- Covers the spinning laser rangefinder on top of a floor robot, to keep hair and dust off it.
- Datum: the turret's axis, at the platter's top face.
- Sits on the platter, round an upright ring 57 mm in outside diameter and 2.6 mm high, and turns with it at 300 rpm.
- Drive belt: round, 1.5 mm thick, it runs round the 58 mm platter about 1 mm below the top face and reaches 30.5 mm from the axis. The platter has a flange only below it, so the hood's foot must keep it from climbing off.
- Rangefinder: 38 × 28 mm, 16.4 mm high. Two lenses, Ø6.6, look forward 11 mm each side of the middle, 11.9 mm up, and end 23 mm ahead of the axis. Nothing may cut their beams.
- A fixed cage surrounds it: inner radius 32.8 mm, underside 20 mm up. A knock shifts the cage sideways by 1.8 mm, and it must not touch.
- The turret's small motor wants little mass.
- Number a year: 300,000.

A knocked cage leaves 31 mm of radius, so I make the hood 30.6 mm at its foot and slightly less above. The foot thus reaches 0.1 mm past the belt and holds it down on the platter. At 18.5 mm high it stays 1.5 mm under the cage and 0.6 mm over the rangefinder.

It is a plain round cap in PC-ABS, with walls of about 2 mm and a 1.5 mm top. A round shape stays balanced and stirs little air at 300 rpm. The bore leaves some 0.07 mm round the platter's ring, a good gap for adhesive; screws would need bosses and add weight off the axis.

The beams go through two open holes, not a window: a window has to be clear, gets scratched and throws light back into the receiver. The holes are about 7.4 mm across at the wall and open outward by 1°, so they clear the 6.6 mm lenses. Both point the same way, so one slide in the mould forms them together.

The model, in FreeCAD:

```python
"""Lidar hood, about the turret's axis; the lenses look toward -y.

z counts from the floor under the robot: the platter's top face is at PLATTER_Z, and HEIGHT is the whole robot's.
"""

import math

import FreeCAD as App
import Part
from FreeCAD import Vector

DRAFT = 1
HEIGHT = 96.5
PLATTER_R = 29
PLATTER_Z = 74.4
BEAM_Z = 86.3


def spun(*profile):
    """Corners (r, z) revolved about the z axis."""
    points = [Vector(r, 0, z) for r, z in profile]
    face = Part.Face(Part.makePolygon(points + points[:1]))
    return face.revolve(Vector(0, 0, 0), Vector(0, 0, 1), 360)


def rims(solid, r, z):
    """The circular edges of radius r at height z."""
    return [
        e for e in solid.Edges
        if isinstance(e.Curve, Part.Circle)
        and abs(e.Curve.Radius - r) < 1e-4
        and abs(e.Curve.Center.z - z) < 1e-4
    ]


LENSES = [(-11, BEAM_Z), (11, BEAM_Z)]


def lens_holes():
    length = 45 - 20
    wide = 3.6 + length * math.tan(math.radians(DRAFT))
    return [Part.makeCone(3.6, wide, length, Vector(x, -20, z), Vector(0, -1, 0)) for x, z in LENSES]


r, z, top = PLATTER_R, PLATTER_Z, HEIGHT - 3.6
hood = spun((r - 0.42, z), (r + 1.6, z), (r + 1, top), (0, top), (0, top - 1.5), (r - 0.8, top - 1.5), (r - 0.47, z + 2.8))
hood = hood.makeFillet(2.5, rims(hood, r + 1, top))
hood = hood.makeFillet(1, rims(hood, r - 0.8, top - 1.5))
hood = hood.cut(lens_holes())

result = hood
Part.show(result)
```
